Warm air leaves an engine bay through a sloping opening in the vehicle's nose, and this guard keeps hands and stones out. Heights run up the slope from the guard's lower edge. The opening is 700 mm wide at 44 mm and 580 at 410. Four M6 screws, at ±262 mm across and 18 up and at ±190 across and 438 up, also hold a frame on top, 782 mm wide at the bottom and 622 at 458 mm. The frame's own opening tapers from 684 mm wide at 50 mm to 568 at 404. A round badge, 132 mm across, is glued on at mid-width, 230 mm up. No 16 mm ball may pass; there is 45 mm of free depth behind, up to the pumps' hydraulic hoses, and the yearly need is 40.

A flat perforated sheet this wide would flex when leaned on. Two troughs folded across it, each 122 mm wide and 24 deep with 45° sides, stiffen it without added bars. They leave an 82 mm flat band for the badge, whose rim overhangs them, and end 1 mm inside the frame's opening on each side, so they drop through the nose freely.

The guard is 1.5 mm DC01 steel, which laser-cuts and folds without special tools. On the flat bands its outline follows the frame, which clamps them there. The troughs' ends are open, so small plates on the frame must close them.

Hexagonal holes 14 mm across flats stop the 16 mm ball. On an 18 mm pitch they leave 4 mm bars and open (14 / 18)² = 60% of the field. Holes stay clear of a 112 mm circle on the flat band between the troughs, which gives the badge solid metal for its glue.

CAD program (CadQuery, mm):

```python
"""Grille mesh. Two troughs are folded into it, above and below the badge."""

import math
import cadquery as cq

CLEAR = {3: 3.4, 4: 4.5, 5: 5.5, 6: 6.6, 8: 9, 10: 11, 12: 13.5, 16: 17.5}
EDGE_BREAK = 0.3  # brushed onto the cut edges that a hand meets
GRILLE = [(391, 0), (311, 458)]
GRILLE_OPENING, TROUGHS, TROUGH_W, TROUGH_DEPTH = [(342, 50), (284, 404)], (66, 270), 122, 24
GRILLE_SCREWS = [(s * x, v) for s in (1, -1) for x, v in ((262, 18), (190, 438))]
BADGE_D = 132
BADGE_V = 230
MESH_T, MESH_HOLE, MESH_PITCH = 1.5, 14, 18


def band_location(a, b):
    """Frame of a band: x across the grille, y from a to b, z out of the sheet."""
    return cq.Plane((0, *a), (1, 0, 0), (0, a[1] - b[1], b[0] - a[0])).location


def hexagon(flats, z, height):
    return cq.Workplane(origin=(0, 0, z)).polygon(6, flats / math.cos(math.pi / 6)).extrude(height)


def honeycomb(x, low, high, d, pitch, keep_off=()):
    """Centres of hexagonal holes, d across flats, in staggered rows within a field from -x to x and low to high, clear of the circles (u, v, d) in keep_off."""
    x, low, high = x - d / 2, low + d / 2, high - d / 2
    rise, reach = round(pitch * math.sqrt(3) / 2, 1), int(x / pitch) + 1
    grid = [((i + j % 2 / 2) * pitch, low + j * rise) for j in range(int((high - low) / rise) + 1) for i in range(-reach, reach + 1)]
    return [p for p in grid if abs(p[0]) < x + 1e-6 and all(math.dist(p, c[:2]) > (c[2] + d) / 2 for c in keep_off)]


def width_at(side, v):
    (x0, v0), (x1, v1) = side
    return x0 + (x1 - x0) * (v - v0) / (v1 - v0)


def half(v, sunk):
    return width_at(GRILLE_OPENING, v) - 1 if sunk else width_at(GRILLE, v)


def fold_radius(z):
    """Height of the bend's axis over the inner face: below the sheet at a trough's rim, above it at its floor."""
    return 2 * MESH_T if z else -MESH_T


edge = EDGE_BREAK

d, w = TROUGH_DEPTH, TROUGH_W
profile = [(0, 0), *((v + dv, z) for v in TROUGHS for dv, z in ((0, 0), (d, -d), (w - d, -d), (w, 0))), (GRILLE[1][1], 0)]
bands = list(zip(profile, profile[1:]))
last = len(bands) - 1

# The flat part of each band, between its bends: (half width, y) at both ends
flats = []
for k, (a, b) in enumerate(bands):
    length, sunk = math.dist(a, b), a[1] or b[1]
    side = (half(a[0], sunk), 0), (half(b[0], sunk), length)
    back = math.tan(math.radians(45 / 2))
    y0 = abs(fold_radius(a[1])) * back if k > 0 else 0
    y1 = length - (abs(fold_radius(b[1])) * back if k < last else 0)
    flats.append(((width_at(side, y0), y0), (width_at(side, y1), y1)))

# Folded sheet
pieces = []
for k, (a, b) in enumerate(bands):
    (x0, y0), (x1, y1) = flats[k]
    free = "not >Y" if k == 0 else "not <Y" if k == last else "not |X"
    flat = (
        cq.Workplane()
        .polyline([(x0, y0), (x1, y1), (-x1, y1), (-x0, y0)])
        .close()
        .extrude(MESH_T)
        .faces(">Z")
        .edges(free)
        .chamfer(edge)
    )
    pieces.append(flat.solids().val().moved(band_location(a, b)))
    if k < last:
        radius = fold_radius(b[1])
        bend = (
            cq.Workplane("XZ", origin=(0, y1, 0))
            .moveTo(0, MESH_T / 2)
            .rect(2 * min(x1, flats[k + 1][0][0]), MESH_T)
            .revolve(45, (0, radius, 0), (math.copysign(1, radius), radius, 0))
        )
        pieces.append(bend.solids().val().moved(band_location(a, b)))
sheet = cq.Workplane(obj=pieces[0].fuse(*pieces[1:], tol=1e-5).clean())

# Screw holes
screws = cq.Workplane(origin=(0, 0, -1)).pushPoints(GRILLE_SCREWS).circle(CLEAR[6] / 2).extrude(MESH_T + 2)
sheet = sheet.cut(screws)

# Mesh holes, with the rims on the outer face broken
mouth = hexagon(MESH_HOLE + 4 * edge, MESH_T - 2 * edge, 4 * edge).faces("<Z").edges().chamfer(3 * edge)
opening = (
    hexagon(MESH_HOLE, -2 * edge, MESH_T + 4 * edge)
    .union(mouth)
    .rotate((0, 0, 0), (0, 0, 1), 30)
    .solids()
    .val()
)
openings = []
for a, b in bands[1:-1]:
    length, x = math.dist(a, b), half(b[0], True) - 4
    badge = [(0, BADGE_V - a[0], BADGE_D - 20)] * (not a[1] and not b[1])
    margin = 6 + (length - 12 - MESH_HOLE) % round(MESH_PITCH * math.sqrt(3) / 2, 1) / 2
    place = band_location(a, b)
    for u, v in honeycomb(x, margin, length - 6, MESH_HOLE, MESH_PITCH, badge):
        openings.append(opening.moved(place * cq.Location((u, v, 0))))

result = sheet.cut(cq.Workplane(obj=cq.Compound.makeCompound(openings)))
```
